A link drives the rocking board of a small air pump, and this pin joins the two. The board is 6 mm plywood with a 3 mm hole, 14 mm deep, in its edge. Over that edge lie 0.3 mm of leather and a 0.5 mm washer, then the link, 4 mm thick with a 3 mm bore, which has to turn freely on the pin and must not come off. The load is about 2 N and goes back and forth 133 times a minute whenever the machine plays. One pump in each of 100 machines a year needs it.

A plain headed pin is enough, turned from free-cutting steel and parted off. Its shank is 2.95 mm, which gives the link 0.05 mm of play and leaves room for glue in the wooden hole.

Under the head it measures 17.9 mm. Leather, washer and link take 4.8 mm of that, and 0.2 mm is left as end play so the link does not bind. The remaining 12.9 mm is glued into the plywood: a long hold, because a load that keeps reversing would work a short pin loose in an edge only 6 mm thick. The tip stops 1.1 mm short of the hole's bottom, so trapped glue cannot hold the pin out.

The head is 5 mm across and 1 mm thick, and keeps the link on. Bending at the board is only about 2 MPa, so the bores, not strength, set the diameter.

The part in FreeCAD (millimetres):

```python
"""Wrist pin."""

import FreeCAD as App
import Part
from FreeCAD import Vector

RUN = 0.05  # play of a running fit, and of a pin or bush that is set in retaining compound
SHAKE = 0.1  # end play
LEAD_IN = 0.3
BELLOWS_Y = -55
BELLOWS_W = 60
SKIN_T = 0.3
LINK_T = 4
WRIST_D = 3
WRIST_DEPTH = 14
WASHER_T = 0.5
SKIN_Y = BELLOWS_Y + BELLOWS_W / 2 + SKIN_T
LINK_Y = SKIN_Y + WASHER_T + SHAKE + LINK_T


def shaft(*steps, start):
    """A stepped shaft along Z from start: steps are (diameter, z of its end). Both ends are chamfered."""
    cylinders, z = [], start
    for diameter, end in steps:
        cylinders.append(Part.makeCylinder(diameter / 2, end - z, Vector(0, 0, z)))
        z = end
    body = cylinders[0].multiFuse(cylinders[1:]).removeSplitter()
    rims = [e for e in body.Edges if min(abs(e.CenterOfMass.z - start), abs(e.CenterOfMass.z - z)) < 1e-4]
    return body.makeChamfer(LEAD_IN, rims)


piece = shaft((WRIST_D - RUN, 0), (5, 1), start=BELLOWS_Y + BELLOWS_W / 2 - LINK_Y - WRIST_DEPTH + 1)

result = piece
Part.show(result)
```
